We need the rear half of the fixed outer tube of a telescopic mast. Datum: the mast's axis, with x and y square to the faces, and heights from the foot.

- Outside faces lie 33.5 mm from the axis. A 60 × 50 mm tube slides inside, centred at x 0, y −5, with 1 mm of play.
- A separate front half closes the +x/+y corner from 210 to 1,738 mm. Below it the corner stays open for an upright of the base, whose inner faces lie 40 mm from the axis.
- Two 4 mm winch arms stand on the +x and +y faces, 23 to 27 mm behind the axis, 230 to 258 mm up.
- The foot rests on a flat seat, over a 25 mm high angle whose faces lie 30 mm from the axis.
- A 10 mm pin along y, at x 5 and 32 mm up, carries the lowered sections: 0.91 kN.

The closed sections stand 1,790 mm high. Site dust and knocks; 3,000 a year.

Two whole faces and two narrow lips, bent from one sheet, give three guiding sides and leave the front corner open for the other half and the base.

I laser-cut 2.5 mm S235 and bend it on the press brake with a 2.5 mm inside radius. The bore is then 62 mm, which gives the 60 mm tube its 1 mm a side. The length is 1,785 mm, so the closed sections still stand 5 mm proud.

Each lip is 14.5 mm wide and ends 19 mm behind the axis. That leaves a flat strip on which the winch arms can be welded, clear of the bend.

The foot pin lies beyond the edge of the lip, so on that side it would have nothing to rest in. An ear with a 30 mm round end carries the lip's metal out to it. The 10.3 mm hole then goes through both walls, and the pin is held at both ends. Even if one wall took the whole 910 N, the pressure on 10 × 2.5 mm would be 36 MPa. The ear stays inside the 40 mm that the base's upright leaves free.

The model, in OpenSCAD:

```openscad
// Housing back.

$fn = 96;

PIN_HOLE = 10.3;
SEAT_Z = 35;
HOUSING = 67;
HOUSING_T = 2.5;
HOUSING_LIP = 14.5;
HOUSING_TOP = 1820;
FOOT_PIN_AT = [5, 67];  // the pin across the housing's foot, on which the sections stand
FOOT_EAR = 30;
HALF = HOUSING / 2;

lip = HOUSING_LIP - HALF;
x = FOOT_PIN_AT[0];
z = FOOT_PIN_AT[1] - SEAT_Z;
length = HOUSING_TOP - SEAT_Z;
eps = 0.01;

// Square with rounded corners, centred on the origin.
module rounded_square(size, r) {
    offset(r = r) square(size - 2 * r, center = true);
}

// bent sheet: a square tube, open at one corner between the lips
module half() {
    linear_extrude(length)
        difference() {
            rounded_square(HOUSING, 2 * HOUSING_T);
            rounded_square(HOUSING - 2 * HOUSING_T, HOUSING_T);
            translate([lip, lip]) square(HOUSING);
        }
}

// ear for the foot pin
module ear() {
    translate([0, HALF, 0])
        rotate([90, 0, 0])
            linear_extrude(HOUSING_T) {
                translate([lip - eps, z - FOOT_EAR / 2])
                    square([x - lip + eps, FOOT_EAR]);
                translate([x, z]) circle(d = FOOT_EAR);
            }
}

module pin_hole() {
    translate([x, 0, z])
        rotate([90, 0, 0])
            cylinder(d = PIN_HOLE, h = 2 * HOUSING, center = true);
}

difference() {
    union() {
        half();
        ear();
    }
    pin_hole();
}
```
